- Needed: 60 a year, working uncovered in sea water.
- Job: the large gear of a slow swivel. A pinion walks round it, and two guide posts stand on it.
- Datum: the hub's face, z = 0, on the swivel axis.
- Hub: pilot 29.96 mm, 14.5 mm high; eight M6 threads on a 22.5 mm radius; a 4 mm dowel at 25.5 mm radius, 22.5°. The neck is 60 mm across.
- Pinion: module 2, 22 teeth, 20°, 120 mm away, from z = -1 to 16.
- Posts: 10 mm spigots, 5 mm long, at x = ±77. Their blocks stand on z = 15, with M5 screws at y = ±40.
- A cap on z = 15 has M4 screws on a 48 mm square. An anode's M4 screw is at (0, -43).
- Load: 72 N m, 125 N m peak, at up to 25°/s.

A centre distance of 120 mm and a 22-tooth pinion fix 98 teeth. At 72 N m the teeth carry 72/0.098 = 735 N, about 56 MPa at the root over 15 mm of width. That is low enough for 6061-T6, which saves weight against steel. Hard anodising guards it from wear and sea. The anode's thread is masked, as its screw must touch bare metal. A layer of 0.05 mm closes a bore by 0.05 mm, more than the pilot's play of 0.04 mm, so the bore and the spigots' seats are cut that much larger and end at 30 and 10 mm.

The blank is turned and bored, then hobbed on that bore, which is 30.05 mm until it is anodised, so teeth and pilot run true.

Only rim and middle need the full 15 mm. The underside is relieved by 7 mm between 31 and 90.5 mm radius. Pockets from above leave a 2 mm web between eight spokes, 9 mm wide. The pockets stop short of the posts, so each spigot sits in 8 mm of metal and passes on its 468 N. The hub bolts' heads are sunk, which keeps the top face free for the cap. Six 3.5 mm holes let trapped air out of the relief.

The model, in CadQuery:

```python
"""Gear. The hub's face, z = 0 in the brief, is at z = 114 here; up is the same."""

import math
import cadquery as cq

CLEAR = {3: 3.4, 4: 4.5, 5: 5.5, 6: 6.6, 10: 10.2}
LEAD_IN = 0.3
DOWEL = 4
MODULE = 2
GEAR_TEETH = 98
BACKLASH = 0.125
GEAR_Z, GEAR_TOP, GEAR_WEB, SPOKE_W = 114, 129, (121, 123), 9
NECK_D = 60
HUB_PILOT = 30
HUB_BOLT_R = 22.5
BOLT_SEAT = GEAR_TOP - 6.5
GEAR_ANODE = (0, -43)
POST_X = 77
BLOCK_SCREW = 40
EYE_D = 26
SPIGOT_D = 10
HUB_CAP_SCREWS = 48


def level(z):
    return cq.Workplane("XY", origin=(0, 0, z))


def polar(r, degrees):
    return r * math.cos(math.radians(degrees)), r * math.sin(math.radians(degrees))


def toothed(teeth, z):
    """Outline of a 20 degree involute spur gear with a tooth on +x."""
    pitch_r = MODULE * teeth / 2
    base, root, tip = pitch_r * math.cos(math.radians(20)), pitch_r - 1.25 * MODULE, pitch_r + MODULE

    def unrolled(r):
        angle = math.acos(base / r)
        return math.tan(angle) - angle

    def flank(r, middle, side):
        half = (math.pi * MODULE / 2 - BACKLASH) / (2 * pitch_r) + unrolled(pitch_r) - unrolled(r)
        return polar(r, middle + side * math.degrees(half))

    mid = (root + tip) / 2
    outline = level(z).moveTo(*flank(root, 0, -1))
    for k in range(teeth):
        middle = k * 360 / teeth
        if k > 0:
            outline = outline.lineTo(*flank(root, middle, -1))
        outline = (
            outline.threePointArc(flank(mid, middle, -1), flank(tip, middle, -1))
            .threePointArc(polar(tip, middle), flank(tip, middle, 1))
            .threePointArc(flank(mid, middle, 1), flank(root, middle, 1))
        )
    return outline.close()


HUB_DOWEL = polar(HUB_BOLT_R + 3, 22.5)

gear = (
    toothed(GEAR_TEETH, GEAR_Z)
    .extrude(GEAR_TOP - GEAR_Z)
    .copyWorkplane(level(GEAR_TOP))
    .hole(HUB_PILOT)
    .edges(cq.selectors.RadiusNthSelector(0))
    .chamfer(LEAD_IN)
)

# pockets between the spokes
pocket_depth = GEAR_TOP - GEAR_WEB[1]
pockets = (
    level(GEAR_WEB[1])
    .circle(82)
    .circle(43)
    .extrude(pocket_depth)
    .intersect(level(GEAR_WEB[1]).rect(2 * POST_X - EYE_D - 6, 200).extrude(pocket_depth))
)
spoke = level(GEAR_WEB[1]).rect(200, SPOKE_W).extrude(pocket_depth)
for angle in range(0, 180, 45):
    pockets = pockets.cut(spoke.rotate((0, 0, 0), (0, 0, 1), angle))
gear = gear.cut(pockets.edges("|Z").fillet(4.5))

# relief under the spokes
relief = level(GEAR_Z).circle(90.5).circle(NECK_D / 2 + 1).extrude(GEAR_WEB[0] - GEAR_Z)
gear = gear.cut(relief)

result = (
    gear.copyWorkplane(level(GEAR_TOP))
    .polarArray(HUB_BOLT_R, 0, 360, 8)
    .cboreHole(CLEAR[6], 11, GEAR_TOP - BOLT_SEAT)
    .copyWorkplane(level(GEAR_TOP))
    .pushPoints([HUB_DOWEL])
    .hole(DOWEL + 0.1)
    .copyWorkplane(level(GEAR_TOP))
    .rarray(HUB_CAP_SCREWS, HUB_CAP_SCREWS, 2, 2)
    .hole(4)
    .copyWorkplane(level(GEAR_TOP))
    .pushPoints([GEAR_ANODE])
    .hole(4)
    # seats of the lift posts
    .copyWorkplane(level(GEAR_TOP))
    .pushPoints([(-POST_X, 0), (POST_X, 0)])
    .hole(SPIGOT_D)
    .copyWorkplane(level(GEAR_TOP))
    .rarray(2 * POST_X, 2 * BLOCK_SCREW, 2, 2)
    .hole(5)
    # vents in the rim
    .copyWorkplane(level(GEAR_TOP))
    .pushPoints([polar(87, a + b) for a in (90, 270) for b in (-30, 0, 30)])
    .hole(3.5)
)
```
